Design the pivot for a hand lever that latches a folding drone arm. The lever is a channel 22 mm wide outside and 14.4 mm inside, with reamed 6 mm holes through both cheeks; it straddles a 14 mm aluminium lug with the same hole. Closed, the latch loads the pivot with up to 2.4 kN, and the lever swings through about 50 degrees each time the arm is folded. It must come out in the field for service, without a press. Rain and grit reach it. Yearly need: 240.

Two shear planes share 2.4 kN. A pin of 5.96 mm, which turns freely in the 6 mm holes, sees 43 MPa in each, and presses on the lever's two 3.8 mm cheeks with 53 MPa. Strength is therefore no problem; wear is, so I choose 42CrMo4 steel, nickel-plated against rain and greased.

A head 10 mm across and 2 mm thick stops it on one side. On the other, a groove 5 mm in diameter takes a standard E-clip, which comes off with a screwdriver. The groove starts 22.2 mm under the head, just clear of the 22 mm lever, so the clip doesn't clamp the cheeks. It also lies outside both shear planes, where its smaller section carries no latch load. A 0.5 mm chamfer leads the tip through three holes in a row.

Everything is round and on one axis, so it is turned from bar.

The model, in build123d:

```python
"""Lever pin."""

from build123d import *

LATCH_PIN_D = 6
LATCH_PIN_HEAD = (10, 2)
CLIP_T, CLIP_GROOVE = 0.7, 5  # DIN 6799 size 5
LEVER_W = 22


def turned(outline):
    """The half section of a turned piece, from (radius, z) corners."""
    with BuildSketch(Plane.XZ) as half:
        Polygon(*outline, align=None)
    return half.sketch


def latch_pin_outline(grip):
    r, groove, (head, high) = LATCH_PIN_D / 2 - 0.02, -grip - 0.2, LATCH_PIN_HEAD
    end = groove - CLIP_T - 0.1
    return [(0, high), (head / 2 - 0.5, high), (head / 2, high - 0.5), (head / 2, 0), (r, 0), (r, groove), (CLIP_GROOVE / 2, groove),
            (CLIP_GROOVE / 2, end), (r, end), (r, end - 1.3), (r - 0.5, end - 1.8), (0, end - 1.8)]


grip = LEVER_W

with BuildPart() as pin:
    revolve(turned(latch_pin_outline(grip)))

result = pin.part
```
